- Ties the rotating bell of a drone's lift motor to its two bearings and centres the propeller hub. Torque goes from bell to hub directly, not through the shaft.
- Datum: lower bearing's underside, z up (mm).
- Bearings, 15 mm bore: z 0 to 9 and 25 to 34, with a loose spacer between.
- Bell, 16 mm bore: z 34 to 48, standing on the upper inner ring.
- Hub, 20 mm bore: sits on the bell from z 48.
- Bell, rings and spacer must be clamped as one stack, from below.
- Lift: 450 N upward at 4,300 rpm; clamping force about 6 kN.
- Damp air with farm chemicals. Made at 1,200 a year.

Three bores of 15, 16 and 20 mm from the bottom up suggest a stepped shaft that drops in from above. Its journals pass freely through the bell on the way to the bearings.

The head is 19.96 mm across and 4 mm high. It clamps the bell from above and serves as the hub's pilot. Below it a 16.04 mm seat is pressed into the bell. The journals are 15.005 mm, a light press in the rings.

The shaft ends at z 0.5, just inside the lower ring. The washer under an M6 screw therefore bears on the ring and not on the shaft, and the whole stack is drawn tight. The thread is 14 mm deep.

That needs a stout washer. A common 18 × 1.6 mm one spans 2.5 mm from the screw's head to the ring, so 6 kN would bend it at 6,000 × 2.5 / 2π / 3.7 mm³ = 645 MPa, three times the yield of stainless 304. It would dish onto the shaft's end and rob the stack of clamping. I have therefore asked the washer's designer for one 4 mm thick, which brings the stress down to 103 MPa. An M6 × 12 screw still enters the shaft's thread by 12 − 4 − 0.5 = 7.5 mm, more than its own diameter.

Clamping pulls the tapped section with 6,000 / 148 mm² = 41 MPa, and lift adds little. Strength doesn't decide the steel, so I take stainless 303, which resists damp and turns easily from bar. It is passivated.

CAD program (CadQuery, mm):

```python
"""Motor shaft. Z points up; the lower bearing's underside, z 0 in the brief, lies at Z = 40 here."""

import cadquery as cq

BREAK = 0.5  # lead-in at bores and spigots
MOTOR_Z1 = 88
BEARING_BORE = 15
BEARING_W = 9
BEARING_Z = (40, 65)
BEARING_TOP = BEARING_Z[1] + BEARING_W
BEARING_FIT = 0.01
SHAFT_Z0, SHAFT_SEAT_D = BEARING_Z[0] + 0.5, 16  # the shaft ends 0.5 above the lower ring's underside, so that its screw clamps the stack
SHAFT_HEAD_D, SHAFT_HEAD_H = 20, 4


PIN_TAP = 14


def shaft_profile():
    """The journals are k5, and pass freely through the bell on the way to its seat."""
    r, seat, head, top = (BEARING_BORE + BEARING_FIT / 2) / 2, SHAFT_SEAT_D / 2 + 0.02, SHAFT_HEAD_D / 2 - 0.02, MOTOR_Z1 + SHAFT_HEAD_H
    return [(0, SHAFT_Z0), (r - BREAK, SHAFT_Z0), (r, SHAFT_Z0 + 1), (r, BEARING_TOP + BREAK), (seat, BEARING_TOP + 2), (seat, MOTOR_Z1), (head, MOTOR_Z1), (head, top - BREAK), (head - BREAK, top), (0, top)]


def make_motor_shaft():
    shaft = cq.Workplane("XZ").polyline(shaft_profile()).close().revolve(360, (0, 0), (0, 1))
    tap = cq.Workplane("XY", origin=(0, 0, SHAFT_Z0)).circle(6 / 2).extrude(PIN_TAP)
    return shaft.cut(tap)


result = make_motor_shaft()
```
